Four posts hang a drone's battery tray below its frame, at the corners of a rectangle 96 mm across and 144 mm fore and aft. Datum: the tray's upper face.
- The 4 mm frame plate above and the 3 mm tray below are each held to the post by one M3 screw on its axis.
- The battery, 74 mm wide and 65 mm high, slides in between the posts over a bar 8 mm high, then drops behind it. Hands need a few millimetres of play.
- That bar is screwed to the front of the two forward posts, by one M3 each at 12 mm height.
- At a hard landing a forward post is pulled with about 330 N. In a sudden stop the battery pushes the bar with 95 N.
- One part serves all four places.
- 600 a year.

The length comes from the battery's way in. Lifted over the bar, its top stands at 8 + 65 = 73 mm; a 77 mm post leaves 4 mm.

A plain 8 mm bar of 6061 is enough. The pull of 330 N makes about 12 MPa at the thread for the bar, the weakest section. If a quarter of the 95 N acts over the full length, 24 x 77 mm gives about 37 MPa in bending. It also leaves 7 mm between post and battery on each side.

Bright bar is faced on a lathe, then drilled and tapped M3 at both ends, 7.5 mm deep. The drilled holes stop at 9 mm, so they end 1.5 mm short of the cross thread at 12 mm.

That cross thread is needed only at the front, but all four posts have it: one part to make and to stock. The ends are chamfered and the post anodised.

CAD program (FreeCAD, mm):

```python
"""Tray post."""

import FreeCAD as App
import Part
from FreeCAD import Vector

M3_CORE = 2.5
LEAD_IN = 0.4
THREAD, THREAD_RUNOUT = 7.5, 1.5  # blind M3 holes: tapped depth, and drilled depth beyond it
POST_D = 8
POST_L = 77
BAR_SCREW_Z = 12


def tapped(shape, places, depth=THREAD, d=3, core=M3_CORE):
    """Blind tapped holes that enter at each place, against its z."""
    for point, direction in places:
        thread = Part.makeCylinder(d / 2, depth, point, -direction)
        drill = Part.makeCylinder(core / 2, depth + THREAD_RUNOUT, point, -direction)
        shape = shape.cut(thread).cut(drill)
    return shape


post = Part.makeCylinder(POST_D / 2, POST_L)
post = post.makeChamfer(LEAD_IN, [e for e in post.Edges if isinstance(e.Curve, Part.Circle)])
post = tapped(post, [(Vector(0, 0, POST_L), Vector(0, 0, 1)), (Vector(0, 0, 0), Vector(0, 0, -1))])
post = post.cut(Part.makeCylinder(1.5, 2 * POST_D, Vector(0, -POST_D, BAR_SCREW_Z), Vector(0, 1, 0)))

result = post
Part.show(result)
```
